The plate is the front of a 19 inch patch panel and carries everything else on the rack. Dimensions are in mm from the centre of its front face, z rearward.
- Rack: M6 screws at x ±232.55, y ±15.875; 450 between posts; finished height 43.65 at most.
- Two port housings show through it. Their noses are 199.2 x 21, centred at x ±113.05, y −3.5; their bodies behind are 39.8 high.
- Eight bought M3 standoffs with 4.2 shanks stand on its back: at x ±30.05, ±113.05 and ±196.05, y 13.3; and at x ±4.55, y 0.
- Rear covers 41.6 high begin at z 19.6.
- Load: 150 N forward, anywhere between x −207 and 207.
- Mass 0.35 kg at most.
- Indoor use, black, 50,000 a year.

The load makes this a beam 465 mm long with two large holes in it. A flat sheet thick enough would be too heavy, so I fold 1.5 mm DC01 steel into a channel. Flanges 17 mm deep stop short of the covers at z 19.6 and leave 40.5 mm inside for the housings. At an opening, 17.4 N·m x 11.3 mm / 2,330 mm⁴ gives 84 MPa. The plate weighs about 0.30 kg.

The flanges are 444 mm long, to pass the posts. At their ends, reliefs 2 mm wide and 3.5 mm deep separate the bends from the flat ears. The ear's section there sees about 109 MPa with the load at x 207.

The openings leave 0.3 mm round each nose. Rack slots of 11 x 7 mm let M6 screws find posts that are slightly off. A progressive die suits the volume and one sheet thickness. The height is 43.5 mm, which leaves only 0.075 mm a side for black powder, so the coat must be gauged.

The part in FreeCAD (millimetres):

```python
"""Plate."""

import FreeCAD as App
import Part
from FreeCAD import Vector

MODULE = 108.5  # pitch of the four rear covers
SCREW_X = 49.7  # from the middle of a cover
PANEL_L, CORNER_R = 482.6, 4
PANEL_H = 43.5  # 43.65 over the powder: the standard's 0.8 under the unit of 44.45, so that panels stack
RACK_X, RACK_Y, SLOT_L, SLOT_W = 465.1, 31.75, 11, 7
FLANGE_L = 444  # passes between the rack's posts
SHEET, BEND_R, FLANGE_D = 1.5, 1, 17
RELIEF_W, RELIEF_D, PUNCH_R, NOSE_PLAY = 2, 3.5, 0.8, 0.3
PORTS = 12
PORT_PITCH = 16.6
NOSE_L = PORTS * PORT_PITCH
NOSE_H = 21
NOSE_Y = -3.5
MOUNT_PITCH = 5 * PORT_PITCH
MOUNT_Y = 13.3
CLINCH_D = 4.2
HANDS = {"left": -1, "right": 1}
COVERS = (-MODULE / 2, MODULE / 2)
SCREWS = [cover + side * SCREW_X for cover in COVERS for side in (-1, 1)]
STANDOFF_X, _, GROUP_X, _ = SCREWS  # a standoff at y 0 and a housing's middle, from the middle of one side's two covers, positive outward
MOUNTS = [(k * MOUNT_PITCH, MOUNT_Y) for k in (-1, 0, 1)]
SHORT_STANDOFFS = [(hand * (MODULE + GROUP_X) + x, y) for hand in HANDS.values() for x, y in MOUNTS]
TALL_STANDOFFS = [(hand * (MODULE + STANDOFF_X), 0) for hand in HANDS.values()]


def rounded_plate(length, width, radius, x=0, y=0):
    """A sheet centred on x, y, with its upright edges rounded."""
    plate = Part.makeBox(length, width, SHEET, Vector(x - length / 2, y - width / 2, 0))
    edges = [e for e in plate.Edges if abs(e.tangentAt(e.FirstParameter).z) > 0.99]
    return plate.makeFillet(radius, edges)


def slot(x, y):
    """A slot along X, centred on x, y."""
    r = SLOT_W / 2
    a = SLOT_L / 2 - r
    p1, p2 = Vector(x - a, y - r, 0), Vector(x + a, y - r, 0)
    p3, p4 = Vector(x + a, y + r, 0), Vector(x - a, y + r, 0)
    wire = Part.Wire([
        Part.LineSegment(p1, p2).toShape(),
        Part.Arc(p2, Vector(x + a + r, y, 0), p3).toShape(),
        Part.LineSegment(p3, p4).toShape(),
        Part.Arc(p4, Vector(x - a - r, y, 0), p1).toShape(),
    ])
    return Part.Face(wire).extrude(Vector(0, 0, SHEET))


def bent_block(width, z, radius):
    """A block from z up to the flanges' rims, with its long lower edges rounded."""
    block = Part.makeBox(FLANGE_L, width, FLANGE_D - z, Vector(-FLANGE_L / 2, -width / 2, z))
    edges = [
        e for e in block.Edges
        if abs(e.tangentAt(e.FirstParameter).x) > 0.99 and e.CenterOfMass.z < z + 0.01
    ]
    return block.makeFillet(radius, edges)


reliefs = [
    rounded_plate(FLANGE_L + 2 * RELIEF_W, 2 * RELIEF_D, PUNCH_R, 0, y)
    for y in (-PANEL_H / 2, PANEL_H / 2)
]
rack_slots = [slot(i * RACK_X / 2, j * RACK_Y / 2) for i in (-1, 1) for j in (-1, 1)]
panel = rounded_plate(PANEL_L, PANEL_H, CORNER_R).cut(reliefs + rack_slots)

# the channel
inside = bent_block(PANEL_H - 2 * SHEET, SHEET, BEND_R)
channel = bent_block(PANEL_H, 0, BEND_R + SHEET).cut(inside)

noses = [
    rounded_plate(NOSE_L + 2 * NOSE_PLAY, NOSE_H + 2 * NOSE_PLAY, PUNCH_R, hand * (MODULE + GROUP_X), NOSE_Y)
    for hand in HANDS.values()
]
clinch_holes = [
    Part.makeCylinder(CLINCH_D / 2, SHEET, Vector(x, y, 0))
    for x, y in SHORT_STANDOFFS + TALL_STANDOFFS
]

result = panel.fuse(channel).removeSplitter().cut(noses + clinch_holes).removeSplitter()
Part.show(result)
```
